Two of these stand under the front motors of a 320 g drone and also house its aerials. Datum: the motor's axis at ground level, x outward along the arm.

- The leg hangs from a flat face 44 mm above the ground. Two 1.7 mm thread-forming screws come down through it at x = 6.4, y = ±3.4, and reach 3.8 mm into the leg.
- A printed aerial, 4.4 x 30 x 0.6 mm, stands upright inside, centred 19 mm above ground, on the back of a 1 mm panel. The panel is 6.2 x 33.3 mm and lies in the outer face.
- The aerial's plug, 2.7 mm over its corners, passes up through a hole in the flat face at x = 6.5, y = 0.
- The leg must not weaken 2.4 or 5.8 GHz signals much.
- A hard landing gives 8 N upward at the sole.
- Yearly need: 100,000.

The aerial decides the build: the leg must be hollow and free of metal. ABS lets the signal through and moulds cheaply.

The hollow opens outward, behind the panel, so the mould draws it straight and only the holes in the top need a slide. It is about 4.9 mm wide for the 4.4 mm aerial, and a 1.2 mm wall closes it toward the motor. A recess 1.2 mm deep leaves a ledge round the hollow and sets the panel 0.2 mm below the surface, where it doesn't scrape.

The leg is 9.4 mm wide at the sole and 11.2 mm near the top. That puts material round the two screw holes, which are 1.36 mm across and 4.6 mm deep, so the screws never bottom. Between them a 3.2 mm hole passes the plug. The landing force acts close below the screws, so it mainly presses the leg against its seat.

CAD program (FreeCAD, mm):

```python
"""Leg. About the motor's axis, x outward. It is hollow for an aerial."""

import math
import FreeCAD as App
import Part
from FreeCAD import Vector

WALL = 1.2
DRAFT = 1.0
FINE_DRAFT = 0.6  # the aerial's hole
FIT = 0.1  # between pieces that don't move against each other
FAR = 200  # reach of a trimming cut
SCREW = 1.7
PILOT, PILOT_DEPTH = 0.8, 4.6  # the first as a share of the screw's diameter
FRONT_Z = 44
LEG = [(0, 5.8, 10.2, 9.4), (38.5, 3.9, 12, 11.2), (FRONT_Z, 3.7, 9.4, 11)]  # z, inner and outer radius, width
LEG_R, LEG_PANEL_Z, LEG_PANEL_W = 0.9, (2.5, 36), 6.4
LEG_SCREWS = [(6.4, 3.4), (6.4, -3.4)]
AERIAL_HOLE = (6.5, 0)
AERIAL_HOLE_D = 3.2


def tan(degrees):
    return math.tan(math.radians(degrees))


def outline(corners, z, inset=0.0):
    """A convex polygon of (x, y, radius) at height z, anticlockwise, with its sides moved in by inset."""
    points = [Vector(x, y, z) for x, y, r in corners]
    runs = []
    for k, corner in enumerate(corners):
        a = (points[k] - points[k - 1]).normalize()
        b = (points[(k + 1) % len(points)] - points[k]).normalize()
        turn = math.atan2(a.cross(b).z, a.dot(b))
        inward = Vector(-(a + b).y, (a + b).x, 0).normalize()
        p = points[k] + inward * (inset / math.cos(turn / 2))
        r = corner[2] - inset
        reach, sag = r * math.tan(turn / 2), r * (1 / math.cos(turn / 2) - 1)
        runs.append([p - a * reach, p + inward * sag, p + b * reach])
    edges = []
    for before, run in zip(runs[-1:] + runs, runs):
        edges.append(Part.LineSegment(before[-1], run[0]).toShape())
        edges.append(Part.Arc(*run).toShape())
    return Part.Wire(edges)


def span(x0, x1, y0, y1, r):
    return [(x0, y0, r), (x1, y0, r), (x1, y1, r), (x0, y1, r)]


def prism(corners, z0, z1, lean, inset, on):
    """An outline at z0, drawn to z1 with its sides leaning in."""
    end_inset = inset + abs(z1 - z0) * tan(lean)
    solid = Part.makeLoft([outline(corners, z0, inset), outline(corners, z1, end_inset)], True, True)
    solid.Placement = on
    return solid


def profile_y(corners, reach=FAR):
    """A front view (x, z), drawn to both sides along y."""
    points = [Vector(x, -reach, z) for x, z in corners]
    return Part.Face(Part.makePolygon(points + points[:1])).extrude(Vector(0, 2 * reach, 0))


LEG_SLOPE = math.degrees(math.atan2(LEG[1][2] - LEG[0][2], LEG[1][0]))
LEG_FACE = App.Placement(
    Vector(LEG[0][2], 0, 0),
    App.Rotation(Vector(0, 1, 0), Vector(tan(LEG_SLOPE), 0, 1), Vector(1, 0, -tan(LEG_SLOPE)), "ZXY"),
)  # y runs up the leg's outer face
LEG_PANEL = span(-LEG_PANEL_W / 2, LEG_PANEL_W / 2, *LEG_PANEL_Z, 1.2)


def leg_hollow():
    """Behind the leg's panel"""
    upright = App.Rotation(Vector(0, 1, 0), Vector(0, 0, 1), Vector(1, 0, 0), "ZXY")
    hollow = prism(LEG_PANEL, 0, -8, DRAFT, 0.7, App.Placement(Vector(LEG[0][2] + 2, 0, 0), upright))
    return hollow.cut(profile_y([(0, 0), (LEG[0][1] + WALL, 0), (LEG[1][1] + WALL, LEG[1][0]), (0, LEG[1][0])]))


def leg_holes():
    """For the two screws and the aerial's lead"""
    down = Vector(0, 0, -1)
    pins = [Part.makeCylinder(SCREW * PILOT / 2, PILOT_DEPTH, Vector(x, y, FRONT_Z), down) for x, y in LEG_SCREWS]
    r = AERIAL_HOLE_D / 2
    pins.append(Part.makeCone(r, r - 10 * tan(FINE_DRAFT), 10, Vector(*AERIAL_HOLE, FRONT_Z), down))
    return pins


sections = []
for z, inner, outer, w in LEG:
    narrow = w / 2 - (outer - inner) * tan(1.5)
    sections.append(outline([(inner, -narrow, LEG_R), (outer, -w / 2, LEG_R), (outer, w / 2, LEG_R), (inner, narrow, LEG_R)], z))
leg = Part.makeLoft(sections, True, True)
leg = leg.cut(profile_y([(0, -1), (LEG[0][2] + 1, -1), (LEG[0][2] + 1, -tan(DRAFT)), (0, LEG[0][2] * tan(DRAFT))]))
leg = leg.cut(prism(LEG_PANEL, 1, -WALL, 3, -FIT, LEG_FACE))
leg = leg.cut(leg_hollow())
for pin in leg_holes():
    leg = leg.cut(pin)

result = leg
Part.show(result)
```
